A flash drive slides into a server bay in a carrier. This part joins the drive to the carrier's front and guides both into the bay.

Datum: middle of the lower rear edge of the drive's case; y forward, z up (mm).

- Bay: 81.6 between walls.
- Drive: 76 wide, 104.9 long, 7.5 high. An M3 countersunk screw, 5.5 mm head, enters each side at y = 7.4, z = 3.75. Packing 1 thick lies against each side there.
- Bezel assembly: rear face at y = 106.2. M2 countersunk screws, 3 mm heads, enter it from behind at x = -35.5 and 27.4, z = 3.75.
- Passing through to the drive: 2 mm pegs at x = -30 and 35.5, z = 3.75; 1.4 mm light pipes at x = 20 and 23.6, z = 5.1.
- Cooling air leaves the bezel low down, between x = -24.5 and 24.
- Pull of 50 N: at worst all on the left, or half on each side.
- Conducts to earth.
- 200,000 a year.

Between drive and bay wall there are only 2.8 mm a side, and 1 mm of that is packing. A U of 1 mm steel strip fits: it is 80 mm wide outside, and ribs 0.6 mm high bring it to 81.2 mm. They stiffen the rails and leave 0.2 mm to each wall.

DC01 steel bends to the 0.5 mm inner radius, and at this volume a progressive die pays. Nickel plating keeps the surface conductive.

The pull is worst in the cross strip, between the right bezel screw and the rail: half of it bends the strip with 25 × 10.6 / (7.5 × 1² / 6) = 212 MPa. That is near DC01's yield and has to be tested.

The rail tips taper to 4.2 mm and less, which leads them into the bay. The right one runs on as a narrow nose to y = -8. The cross strip stands 0.3 mm ahead of the case. It has holes for pegs, pipes and screws, and a notch 41.5 mm wide and 2.2 mm high for the air.

The model, in CadQuery:

```python
"""Frame."""

import cadquery as cq

drive_l = 112.75
drive_h = 7.5
tongue_l = 7.85
case_l = drive_l - tongue_l
mid_z = drive_h / 2
core_r = 0.5
m2_clear = 2.2
short_sink = 3.2
m3_sink = 5.8
side_y = 7.4
lamp_xs = (20, 23.6)
lamp_z = 5.1
strip_t, bend_r, rail_x, cross_y = 1, 0.5, 40, case_l + 0.3
taper_y = 4
left_tip = [(taper_y, drive_h), (-1, 5.2), (-1, 1), (1.5, 0)]
right_tip = [(taper_y, drive_h), (-1, 5.4), (-2, 4.8), (-8, 4.8), (-8, 1), (-2, 1), (0.5, 0)]
spacer_y = 11.5
rib_ys, rib_w, rib_h = (23, 99), 2, 0.6
sink_hole = 4.4
peg_xs = (-30, 35.5)
frame_screw_xs, pipe_hole = (-35.5, 27.4), 1.9
notch_xs, notch_z = (-24.5, 17), 2.2  # lets the air out of the bezel
bezel_y = cross_y + strip_t


def block(xs, ys, zs):
    """A block between the given limits."""
    return cq.Workplane("XY", origin=(xs[0], ys[0], zs[0])).box(
        xs[1] - xs[0], ys[1] - ys[0], zs[1] - zs[0], centered=False
    )


def rail_tip(side, corners):
    """A rail's tip, with rounded corners."""
    return (
        cq.Workplane("YZ", origin=(side * rail_x, 0, 0))
        .polyline(corners)
        .close()
        .extrude(-side * strip_t)
        .edges("|X")
        .fillet(strip_t / 2)
    )


def rail_rib(side, x):
    """A rib's shape, rising outward from the given face."""
    face = cq.Plane(origin=(side * x, sum(rib_ys) / 2, mid_z), xDir=(0, 1, 0), normal=(side, 0, 0))
    return (
        cq.Workplane(face)
        .slot2D(rib_ys[1] - rib_ys[0] + 2 * rib_h, rib_w + 2 * rib_h)
        .extrude(rib_h, taper=45)
    )


outside = (
    block((-rail_x, rail_x), (2 * taper_y, bezel_y), (0, drive_h))
    .edges("|Z and >Y")
    .fillet(bend_r + strip_t)
)
inside = (
    block((strip_t - rail_x, rail_x - strip_t), (2 * taper_y, cross_y), (0, drive_h))
    .edges("|Z and >Y")
    .fillet(bend_r)
)
frame = outside.cut(inside)

for side, tip in ((-1, left_tip), (1, right_tip)):
    frame = (
        frame.union(rail_tip(side, [*tip, (spacer_y, 0), (spacer_y, drive_h)]))
        .union(rail_rib(side, rail_x))
        .cut(rail_rib(side, rail_x - strip_t))
    )
    rail_face = cq.Plane(origin=(side * rail_x, side_y, mid_z), xDir=(0, 1, 0), normal=(side, 0, 0))
    frame = (
        frame.copyWorkplane(cq.Workplane(rail_face))
        .pushPoints([(0, 0)])
        .cskHole(sink_hole, m3_sink, 90, depth=strip_t)
    )

notch = block(notch_xs, (cross_y, bezel_y), (-1, notch_z)).edges("|Y").fillet(core_r)
frame = frame.cut(notch)

# The holes in the cross strip, from its inner face
frame = (
    frame.copyWorkplane(cq.Workplane("XZ", origin=(0, cross_y, 0)))
    .pushPoints([(x, mid_z) for x in frame_screw_xs])
    .cskHole(m2_clear, short_sink, 90, depth=strip_t)
    .pushPoints([(x, mid_z) for x in peg_xs])
    .hole(m2_clear, strip_t)
    .pushPoints([(x, lamp_z) for x in lamp_xs])
    .hole(pipe_hole, strip_t)
)

result = frame
```
